A survey aircraft's camera looks down through its belly and is taken out together with the hatch below it. Sizes are from the bay's centre and up from the belly's outer face. The opening is 104 mm fore and aft and 122 mm across, with 10 mm corners; the belly is nearly flat along it and rises 4 to 5 mm at both sides.

Four M3 thumb screws go up into the belly's frame: 45 mm ahead at ±48 mm, and 45 mm behind at ±43 mm. The camera's cradle stands on four M3 dampers, 10 mm across, on 52 x 76 mm, with their feet 8 mm up. A glass window, 62 mm across and 2 mm thick, needs a clear view of 56 mm.

The payload is up to 2 kg, or 59 N at 3 g. Rain, grass and gravel below; 120 a year.

Window seat, damper posts and screw pads all have to grow out of a curved skin. Printed in PA12 powder, they are one piece. A formed skin would need each of them bonded on.

The skin is 1.5 mm thick and follows the belly, with a gap of 0.3 mm all round. The window lies from inside on a ledge 3 mm wide round the 56 mm opening, in a ring that centres it, so the payload's side of the glass stays free and the ledge guards its edge from below.

Four 10 mm posts rise to 8 mm and take M3 inserts for the dampers. The screws pass through flat 10 mm pads, which give their heads a level seat. At 3 g each screw carries 15 N. The uneven pattern lets the hatch fit one way only. How far the 1.5 mm skin gives between posts and screws under 2 kg is to be tested.

The model, in CadQuery:

```python
"""Camera hatch. The belly hatch, with a glass window. The camera's cradle stands on it on four dampers, and all come out together.
X runs forward and Z up. The bay's centre lies at x = -72, y = 0, and the belly's outer face at z = -246."""

import math
import cadquery as cq

SEAM = 0.1
WALL = 1.6  # printed walls that carry load
POD_Z, POD_SKIN = -160, 1.5
POD = [(-464, -15, 15, -176, -132, (2.2, 2.4), POD_Z), (-415, -28, 28, -191, -113, (2.3, 2.8), POD_Z), (-360, -45, 45, -212, -93, (2.4, 3.3), POD_Z),
       (-285, -63, 63, -233, -75, (2.5, 4), POD_Z), (-195, -77, 77, -245, -64, (2.6, 5), POD_Z), (-60, -86, 86, -246, -58, (2.6, 5), POD_Z),
       (100, -86, 86, -246, -58, (2.6, 5), POD_Z), (195, -82, 82, -246, -68, (2.5, 4.6), POD_Z), (275, -72, 72, -240, -88, (2.4, 3.6), POD_Z),
       (335, -56, 56, -226, -112, (2.3, 3), POD_Z), (388, -36, 36, -206, -134, (2.2, 2.4), POD_Z)]
POD_ENDS = dict(start=(16, 0.5), end=(22, 0.2), draft=3)
BAY_X, BAY_L, BAY_W, BAY_SEAT, BAY_SCREW_X, BAY_SCREW_YS = -72, 104, 122, -241.5, 45, (48, 43)  # camera bay; its hatch fits one way only
WINDOW_D = 62
WINDOW_T = 2
WINDOW_CLEAR = 56
CRADLE_Z = -228
CRADLE_FEET = (52, 76)
DAMPER_H = 10
M3_CLEAR = 3.4
M3_INSERT = 4


def lower_oval(x, y0, y1, z0, power, mid, slope):
    """The lower half outline across X at x: y0 to y1 wide at height mid, down to z0, of fullness power. It leans in from mid by slope."""
    y, half, high = (y0 + y1) / 2, (y1 - y0) / 2, z0 - mid
    lean = min(slope * abs(high), 0.6 * half)
    turns = [k * math.pi / 400 for k in range(401)]
    rise = [abs(math.sin(t)) ** (2 / power) if 0 < k < 400 else 0 for k, t in enumerate(turns)]
    fine = [cq.Vector(x, y + (half - lean * r) * math.copysign(abs(math.cos(t)) ** (2 / power), math.cos(t)), mid + high * r) for t, r in zip(turns, rise)]
    run = [0]
    for a, b in zip(fine, fine[1:]):
        run.append(run[-1] + (b - a).Length)
    points = [fine[0]]
    for k in range(1, 12):
        s = run[-1] * k / 12
        i = sum(length <= s for length in run) - 1
        points.append(fine[i] + (fine[i + 1] - fine[i]) * ((s - run[i]) / (run[i + 1] - run[i])))
    points.append(fine[-1])
    ways = [cq.Vector(0, -lean, way * high).normalized() * (run[-1] / 12) for way in (1, -1)]
    curve = cq.Edge.makeSpline(points, tangents=ways, parameters=list(range(13)), scale=False)
    return cq.Wire.assembleEdges([curve, cq.Edge.makeLine(cq.Vector(x, y0, mid), cq.Vector(x, y1, mid))])


def domed(row, depth, tip):
    """Rows that close an end over depth, down to a flat of tip times its size."""
    x, y0, y1, z0, z1, n, mid = row
    return [(x + depth * (1 - math.sqrt(1 - f * f)), y0 * f, y1 * f, mid + (z0 - mid) * f, mid + (z1 - mid) * f, n, mid)
            for f in (0.2, 0.3, 0.4, 0.5, 0.6, 0.7, 0.8, 0.87, 0.93) if f >= tip]


def even(rows):
    """Rows that close up toward the ends, on curves that pass through the given ones and never overshoot them."""
    flat = [(*r[:5], *r[5], r[6]) for r in rows]
    steps = [math.hypot(b[0] - a[0], max(abs(v - u) for u, v in zip(a[1:5], b[1:5]))) for a, b in zip(flat, flat[1:])]
    rates = [[(v - u) / h for u, v in zip(a, b)] for a, b, h in zip(flat, flat[1:], steps)]
    slopes = [rates[0], *([2 * p * q / (p + q) if p * q > 0 else 0 for p, q in zip(a, b)] for a, b in zip(rates, rates[1:])), rates[-1]]
    out, count = [], min(max(round(sum(steps) / 20), 20), 44)
    for i in range(count):
        u = i / (count - 1)
        s, k = sum(steps) * (u - 0.11 * math.sin(2 * math.pi * u)), 0
        while k < len(steps) - 1 and s > steps[k]:
            s, k = s - steps[k], k + 1
        t, h = s / steps[k], steps[k]
        r = [(1 + 2 * t) * (1 - t) ** 2 * a + t * (1 - t) ** 2 * h * p + t * t * (3 - 2 * t) * b + t * t * (t - 1) * h * q
             for a, b, p, q in zip(flat[k], flat[k + 1], slopes[k], slopes[k + 1])]
        out.append((*r[:5], (r[5], r[6]), r[7]))
    return out


def lower_body(rows, start, end, draft, wall=0.0):
    """A smooth solid along X through the rows' lower halves, or with wall the room inside it."""
    rows = even(domed(rows[0], *start) + rows[1:-1] + domed(rows[-1], -end[0], end[1])[::-1])
    last, wires = len(rows) - 1, []
    for k, r in enumerate(rows):
        a, b = rows[max(k - 1, 0)], rows[min(k + 1, last)]
        flare = [math.atan2(b[i] - a[i], b[0] - a[0]) for i in range(1, 4)]
        shift = wall * (math.sin(flare[1]) if 0 < k < last else math.copysign(1, 0.5 - k))
        inset = [max(wall / math.cos(f) - shift * way * math.tan(f), 0.3 * wall) for f, way in zip(flare, (-1, 1, -1))]
        mid = r[6] + (0.5 if wall else -SEAM)
        size, n = math.sqrt(r[2] * (r[6] - r[3])), r[5][1]
        full = 1 / (0.5 - math.log2((size * 2 ** (0.5 - 1 / n) - wall) / (size - wall)))  # keeps the wall even in the corners
        wires.append(lower_oval(r[0] + shift, r[1] + inset[0], r[2] - inset[1], r[3] + inset[2], full, mid, math.tan(math.radians(draft))))
    return cq.Workplane(obj=cq.Solid.makeLoft(wires))


def bars(d, points, z0, z1):
    """Upright round bars at points, from z0 to z1."""
    return cq.Workplane("XY", origin=(0, 0, z0)).pushPoints(points).circle(d / 2).extrude(z1 - z0)


def grid(dx, dy, x=0, y=0):
    return [(x + i * dx / 2, y + j * dy / 2) for i in (-1, 1) for j in (-1, 1)]


def bay_prism(grow, top=-200):
    return (
        cq.Workplane("XY", origin=(BAY_X, 0, -260))
        .rect(BAY_L + 2 * grow, BAY_W + 2 * grow)
        .extrude(top + 260)
        .edges("|Z")
        .fillet(10 + grow)
    )


BAY_SCREWS = [(BAY_X + way * BAY_SCREW_X, k * y) for way, y in zip((1, -1), BAY_SCREW_YS) for k in (-1, 1)]
BELLY_Z = POD[5][3]
BAY_HEAD, WINDOW_Z, CAMERA_DAMPERS = BELLY_Z - 0.4, BELLY_Z + 1.2, grid(*CRADLE_FEET, BAY_X)
WINDOW = [(BAY_X, 0)]

pod_shell = lower_body(POD, **POD_ENDS).cut(lower_body(POD, wall=POD_SKIN, **POD_ENDS))

result = (
    pod_shell.intersect(bay_prism(-0.3))
    .union(bars(WINDOW_D + 2 * WALL + 0.4, WINDOW, WINDOW_Z, WINDOW_Z + WINDOW_T + 1))
    .cut(bars(WINDOW_D + 0.4, WINDOW, WINDOW_Z, CRADLE_Z))
    .cut(bars(WINDOW_CLEAR, WINDOW, -260, CRADLE_Z))
    .union(bars(10, CAMERA_DAMPERS, WINDOW_Z, CRADLE_Z - DAMPER_H))
    .cut(bars(M3_INSERT, CAMERA_DAMPERS, CRADLE_Z - DAMPER_H - 5.5, CRADLE_Z))
    .union(bars(10, BAY_SCREWS, BAY_HEAD, BAY_HEAD + 2.1))
    .cut(bars(M3_CLEAR, BAY_SCREWS, -260, BAY_SEAT))
)
```
